Three shelves and the floor of a four-compartment locker are one part. It carries bags and keeps each user's things apart.

From the deck's upper surface, the locker's front and its centreline:

- Side walls are 223 mm from centre, with holes 10 mm down at 38 and 440 mm back, some also at 115 and 287 mm. Stand bolts pass at 200 and 350 mm.
- The walls' front flanges end 22.9 mm back, with holes 213.95 mm from centre, 10 mm down.
- The back panel is 449.3 mm back, with holes 110 mm either side of centre, 10 mm down.
- Door flanges reach 22.4 mm back, above and below a door gap 10 mm down. Keys must not pass.
- Below the floor, a frame flange lies 45 mm down.
- A separate rib, 70 mm wide, 12 mm high and 415 mm long, goes underneath from front to rear.
- Load: 300 N, which may all rest on the middle of the front edge.
- Air path at least 350 mm², holes under 8 mm.
- 16,000 a year.

The front edge decides the shape, since it spans 428 mm between its fixings with nothing below. There, 300 N makes a moment of 32 N·m. A plain 20 mm flange in 0.7 mm sheet would pass 350 MPa, and DC01 steel yields near 200. So the front folds down 35 mm, back 15 mm and up 8 mm: about 520 mm³ of section modulus and 62 MPa in plain bending.

That front covers the door gap 0.7 mm behind the door flanges, too tight for a key, and stays 10 mm above the frame flange. The upturned lip ends 27 mm down, so the 12 mm rib can be tilted in behind it.

The other three edges have 20 mm flanges, 0.2 mm clear of their neighbours for paint. Rivet holes are 3.5 mm, as the blind ends close here; stand holes are 5.5 mm. Twenty 5 mm holes along the rear pass 393 mm² of air.

Turret punching and six brake folds make it; powder coat follows once the rib is welded.

The model, in CadQuery:

```python
"""Shelf."""

import cadquery as cq

WIDTH = 450
DEPTH = 450
FRAME_T, BODY_T = 0.9, 0.7  # frame and doors; body and shelves
BEND_R = 1  # inside every fold
BODY_NOTCH = BEND_R + BODY_T + 0.5
RIVET_HOLE = 3.5
COATS, FIT = 0.2, 0.4  # room for the powder between riveted sheets; with play, where the frame slides over the body
SPARE_HOLE = 5.5  # for bolting on a sloping top or a stand
REBATE = 20
HEM_T = 3 * FRAME_T  # the stop's edge is hemmed, as arms brush past it
TRAY_FRONT = REBATE + HEM_T + FIT  # the shelves lie just behind the stops
BODY_W = WIDTH - 2 * (FRAME_T + FIT)  # over the sides
BACK_FLANGE = 20
SIDE_FLANGE = 19.5
TRAY_W, TRAY_REAR, TRAY_H = BODY_W - 2 * (BODY_T + COATS), DEPTH - BODY_T - COATS, 20
NOSE_H, NOSE_RETURN, NOSE_LIP = 35, 15, 8  # a shelf's front is folded three times
AIR_D, AIR_AT, AIR_PITCH, AIR_HOLES = 5, (125, 425), 15, 10  # two groups at the rear of each shelf let the air rise
TRAY_L, TRAY_Y = TRAY_REAR - TRAY_FRONT, (TRAY_FRONT + TRAY_REAR) / 2
FRONT_Y, REAR_Y = 38, DEPTH - BACK_FLANGE / 2
TRAY_YS, SPARE_YS = (115, 287), (200, 350)
NOSE_X = (BODY_W - SIDE_FLANGE) / 2  # rivets through the sides' front flanges
CROSS_XS = (-110, 110)

# Four flanges folded down; z = 0 is their rivet line
top = TRAY_H / 2
foot = top - NOSE_H
nose_rear = TRAY_FRONT + NOSE_RETURN

# deck with the side flanges
side_l = TRAY_L - 2 * BODY_NOTCH
inside = (
    cq.Workplane("XY", origin=(0, TRAY_Y, -BODY_T))
    .box(TRAY_W - 2 * BODY_T, side_l, TRAY_H)
    .edges("|Y and >Z")
    .fillet(BEND_R)
)
sides = (
    cq.Workplane("XY", origin=(0, TRAY_Y, 0))
    .box(TRAY_W, side_l, TRAY_H)
    .edges("|Y and >Z")
    .fillet(BEND_R + BODY_T)
    .cut(inside)
)

# deck with the rear flange and the nose
front_to_rear = (
    cq.Workplane("YZ")
    .polyline(
        [
            (TRAY_REAR, -top),
            (TRAY_REAR, top),
            (TRAY_FRONT, top),
            (TRAY_FRONT, foot),
            (nose_rear, foot),
            (nose_rear, foot + NOSE_LIP),
            (nose_rear - BODY_T, foot + NOSE_LIP),
            (nose_rear - BODY_T, foot + BODY_T),
            (TRAY_FRONT + BODY_T, foot + BODY_T),
            (TRAY_FRONT + BODY_T, top - BODY_T),
            (TRAY_REAR - BODY_T, top - BODY_T),
            (TRAY_REAR - BODY_T, -top),
        ]
    )
    .close()
    .extrude(TRAY_W / 2 - BODY_NOTCH, both=True)
    .edges("|X and (>>Z[-2] or <<Z[-2])")
    .fillet(BEND_R)
    .edges("|X and (>Z or <Z)")
    .fillet(BEND_R + BODY_T)
)

side_holes = (
    cq.Workplane("YZ")
    .pushPoints([(y, 0) for y in (FRONT_Y, *TRAY_YS, REAR_Y)])
    .circle(RIVET_HOLE / 2)
    .pushPoints([(y, 0) for y in SPARE_YS])
    .circle(SPARE_HOLE / 2)
    .extrude(WIDTH, both=True)
)

shelf = sides.union(front_to_rear).cut(side_holes)

for y, xs in ((TRAY_FRONT, (-NOSE_X, NOSE_X)), (TRAY_REAR - BODY_T, CROSS_XS)):
    shelf = (
        shelf.copyWorkplane(cq.Workplane("XZ", origin=(0, y, 0)))
        .pushPoints([(x, 0) for x in xs])
        .hole(RIVET_HOLE, BODY_T)
    )

for s in (1, -1):
    shelf = (
        shelf.copyWorkplane(cq.Workplane("XY", origin=(s * AIR_AT[0], AIR_AT[1], top)))
        .rarray(AIR_PITCH, AIR_PITCH, AIR_HOLES, 1)
        .hole(AIR_D, BODY_T)
    )

result = shelf
```
